Eight fingers a year are needed for parallel grippers that hold a 155 mm disc by its rim, in coolant mist. Measured with the jaws shut, outward from the gripper's centre plane and forward from its jaw face, the sliding jaw offers M6 threads at 25 and 41 mm with 10 × 4 mm centring sleeves, and ends at 81 mm. The disc's centre lies 105 mm forward and is gripped with each jaw 2.5 mm from shut; jaws open 12 mm, and the open pair must pass a 250 mm wide slot. The finger pushes on the disc with up to 595 N and should centre it, and keep it from leaving forward if the grip slips. Lipped guide pieces bolt to both sides of the finger with two M5 screws, 85 and 125 mm forward, and a 4 mm dowel between them, all 90 mm out.

The load at the disc bends the foot most: 595 N × 105 mm = 62 N·m. Even if the plain 30 × 12 mm foot took it all, the stress would be 87 MPa. Aluminium 7075-T6 carries that easily and is harder than 6061 where the rim rubs. The finger is milled from one block.

A vee with 15° flanks meets the disc on two lines, so a pair centres it on four. The vee is cut for the jaw position 2.5 mm from shut. Beyond it the nose curls inward. While gripping, the noses stand 141 mm apart, so a slipping 155 mm disc is caught; open, they clear it by 2.5 mm a side.

The arm is 14 mm thick and narrows from 30 to 20 mm toward the tip. Its outer edge is 100 mm out, so the open pair measures 224 mm. A third foot hole lets the finger sit 16 mm further out for a larger disc. The open pair then measures 256 mm, 6 mm too wide for the 250 mm slot, so that setting is only for work that doesn't pass through it.

The part in build123d (millimetres):

```python
"""Cranked finger, drawn with the jaws shut: x runs outward from the gripper's centre plane, and z forward from the gripper's base, with the jaw face at z = 124."""

from math import cos, pi, radians, tan
from types import SimpleNamespace
from build123d import *

Y = Vector(0, 1, 0)
Z = Vector(0, 0, 1)
G18 = 9.73  # G1/8, ISO 228
THREAD = {2: (0.4, 1.6), 2.5: (0.45, 2.05), 3: (0.5, 2.5), 4: (0.7, 3.3), 5: (0.8, 4.2), 6: (1, 5), 8: (1.25, 6.8), G18: (0.907, 8.8)}
CLEAR = {2: 2.4, 2.5: 2.9, 3: 3.4, 4: 4.5, 5: 5.5, 6: 6.6, 8: 9}
LEAD = 0.3  # lead-in chamfer of seats
PRESS = 0.02  # a dowel's fast hole is so much smaller
SEAT_FLOOR = 0.2  # room under a centring sleeve
AIR = 6  # bar
WEDGE_ANGLE = 35
GUIDE_GAP = 0.15
SEAT_T = 1
GRIP = 2.5  # every jaw meets its work so far from shut, and its seat is cut there
L = SimpleNamespace(  # large gripper
    w=102, t=60, h=116, stroke=12, force=1050, peak=1190, opening=660, speed=130,
    seam=76.5, head_w=104, head_t=59, bevel=8, edge=0.8,
    cover_w=67, seat=9, cover_screw=4, cover_holes=(20.5, 25.5), cover_sink=4.6,
    port_x=28.5, port_z=24, duct_y=15, duct_d=4, cross_z=46,
    band=2.6, band_play=0.8, ear=9,  # of the gasket
    mount=8, mount_x=43, mount_z=35.5, mount_sink=12, sleeve=(12, 6),
    spare=(41, 22.5), label_holes=(-22, -32), label_z=72,
    bore=(56, 44), pilot=10.5, stop_d=26, piston=(12, 21), cord=3, groove=(2.55, 3.9),
    hub_d=20, hub_top=54, hub_step=(33.4, 3), rod=12, rod_end=52, rod_screw=6, screw_sink=6.5, screw_l=45, screw_seal=(10, 6.2),
    pocket_d=43.2, pocket_top=74.5, rod_cord=2, rod_groove=(15.3, 2.6),
    spring=dict(wire=4, outer=42, active_coils=5, free_length=83),  # 290 to 450 N, 500 to 780 MPa, 7 mm off solid
    well=(60, 15, 5.2), wedge=(52, 14, 7), wedge_z=(82, 96), wing=(3.3, 8.3, 14.3), mouth=0.5,
    jaw_x=(2, 81), jaw_z=(85, 124), jaw_w=18, rib_h=3.75, rib_w=4.6, ribs=(88, 95, 102), jaw_hole=(59, 117.5, 2),
    jaw_step=(17, 114.2), lid=(32, 38, 1.5), lid_y=14.5,
)
S = SimpleNamespace(  # small gripper
    w=40, t=26, h=66, stroke=5, force=200, peak=225, opening=140, speed=200,
    seam=47, head_w=35,
    seat=5.5, cover_screw=2.5, cover_holes=(14, 9.7), cover_sink=2.7, band=1.5, band_play=0.4,
    ports=((5, 10), (0, 38)), duct_d=2,
    mount=3, mount_x=16, mount_z=44, sleeve=(5, 4),
    bore=(26, 18), pilot=7, stop_d=12, piston=(10.5, 17.5), cord=1.5, groove=(1.25, 2),
    hub_d=10, hub_top=32, hub_step=(12.4, 1.5), rod=7, rod_end=30.5, rod_screw=3, screw_sink=3.3, screw_l=25, screw_seal=(6, 3.7),
    pocket_d=16.8, pocket_top=42, rod_cord=1.5, rod_groove=(9.5, 2),
    spring=dict(wire=1.6, outer=16, active_coils=5.5, free_length=36),  # 51 to 80 N, 520 to 820 MPa, 4 mm off solid
    well=(28, 9, 3.1), wedge=(24, 8, 3.6), wedge_z=(47.5, 55.5), wing=(1, 3.6, 6.2), mouth=0.3,
    jaw_x=(0.5, 18), jaw_z=(49, 79), jaw_w=11, rib_h=2, rib_w=2.2, ribs=(50.6, 55.2, 59.8),
    jaw_step=(8.5, 65.7), stub_w=8, stub_hole=72, lid=(35, 26, 1), lid_y=10.3,
)
for g in (L, S):
    g.lift = g.stroke / tan(radians(WEDGE_ANGLE))  # the piston's stroke
    g.ceiling = g.piston[1] + round(g.lift + 0.05, 1)  # stops the piston when the jaws are open
    g.floor = g.jaw_z[0] - GUIDE_GAP
    g.well_floor = g.wedge_z[0] - 0.5
    g.rod_seal = g.pocket_top + g.rod_groove[1] / 2
    g.spring_top = g.pocket_top - SEAT_T
    g.spring_l = g.spring_top - g.piston[1]
    g.thrust = AIR / 10 * g.bore[1] * (g.bore[0] - g.bore[1] + pi / 4 * g.bore[1])  # of the air under the piston
    g.rod_thread = g.piston[0] + g.screw_sink + g.screw_l - g.rod_end + 2 * THREAD[g.rod_screw][0]
FINGER_IN, FINGER_OUT, FOOT_W, FOOT_T, ARM_T = 0.5, 100, 30, 12, 14
ARM_ROOT_W, ARM_W, ARM_TAPER, ARM_R, FOOT_R = 30, 20, (180, 198), 5.5, 2
ARM_NOSE = ((74, 285), (68, 281))  # curls inward
FINGER_HOLES, FINGER_SINK, FINGER_SLEEVE = (9, 25, 41), 6.2, (10, 4)  # the first hole is for a wider setting
TIP_FROM = 199
TIP_TO = 259
TIP_SCREW_PITCH, TIP_DOWEL = 40, 4
TIP_X, TIP_Z = FINGER_OUT - ARM_W / 2, (TIP_FROM + TIP_TO) / 2
WORK_D, VEE_ANGLE, VEE_HALF, VEE_R = 155, 15, 23, 2
VEE_ROOT = WORK_D / 2 / cos(radians(VEE_ANGLE)) - GRIP


def on(point, out):
    """A place on a face, with z pointing out of it."""
    return Plane(point, z_dir=out).location


SIDES = (-1, 1)


def hole_shape(steps, lead, point):
    outline, top = [(0, 0)], 0
    for k, (d, depth) in enumerate(steps):
        outline += [(d / 2 + lead, 0), (d / 2, -lead)] if lead and not k else [(d / 2, -top)]
        outline.append((d / 2, -depth))
        top = depth
    with BuildPart() as shape:
        with BuildSketch(Plane.XZ):
            Polygon(*outline, (0, -top - point * steps[-1][0] / 2 / tan(radians(59))), align=None)
        revolve(axis=Axis.Z)
    return shape.part


def holes(places, *steps, lead=0, point=False):
    """Stepped holes (diameter, depth) in the piece being built; point leaves the drill's cone."""
    shape = hole_shape(steps, lead, point)
    with Locations(*places):
        add(shape, mode=Mode.SUBTRACT)


def seat(sleeve):
    return sleeve[0], sleeve[1] / 2 + SEAT_FLOOR


TIP_HOLES = [TIP_Z + s * TIP_SCREW_PITCH / 2 for s in SIDES]
FOOT_TOP = L.jaw_z[1] + FOOT_T

root, slim = FINGER_OUT - ARM_ROOT_W, FINGER_OUT - ARM_W
upper, lower = [(VEE_ROOT - VEE_HALF * tan(radians(VEE_ANGLE)), TIP_Z - s * VEE_HALF) for s in SIDES]  # the vee's crests
hollows = [(slim, TIP_TO), (VEE_ROOT, TIP_Z), (slim, ARM_TAPER[1]), (root, FOOT_TOP)]
with BuildPart() as finger:
    with BuildSketch(Plane.XZ) as outline:
        Polygon((FINGER_IN, L.jaw_z[1]), (FINGER_OUT, L.jaw_z[1]), (FINGER_OUT, TIP_TO), *ARM_NOSE, hollows[0], upper, hollows[1], lower,
                hollows[2], (root, ARM_TAPER[0]), hollows[3], (FINGER_IN, FOOT_TOP), align=None)
        for points, radius in ((hollows, ARM_R), ((upper, lower), VEE_R)):
            fillet([outline.vertices().sort_by_distance(point)[0] for point in points], radius)
    extrude(amount=FOOT_W / 2, both=True)
    with BuildSketch(Plane.YZ):  # thins the arm from both sides
        with Locations(*[(s * (ARM_T + FOOT_W) / 2, FOOT_TOP + TIP_TO / 2) for s in SIDES]):
            RectangleRounded(FOOT_W, TIP_TO, FOOT_R)
    extrude(amount=FINGER_OUT, mode=Mode.SUBTRACT)
    holes([on((x, 0, FOOT_TOP), Z) for x in FINGER_HOLES], (11, FINGER_SINK), (CLEAR[6], FOOT_T))
    holes([on((x, 0, L.jaw_z[1]), -Z) for x in FINGER_HOLES], seat(FINGER_SLEEVE), lead=LEAD)
    holes([on((TIP_X, -ARM_T / 2, z), -Y) for z in TIP_HOLES], (CLEAR[5], ARM_T))
    holes([on((TIP_X, -ARM_T / 2, TIP_Z), -Y)], (TIP_DOWEL - PRESS, ARM_T), lead=LEAD)

result = finger.part
```
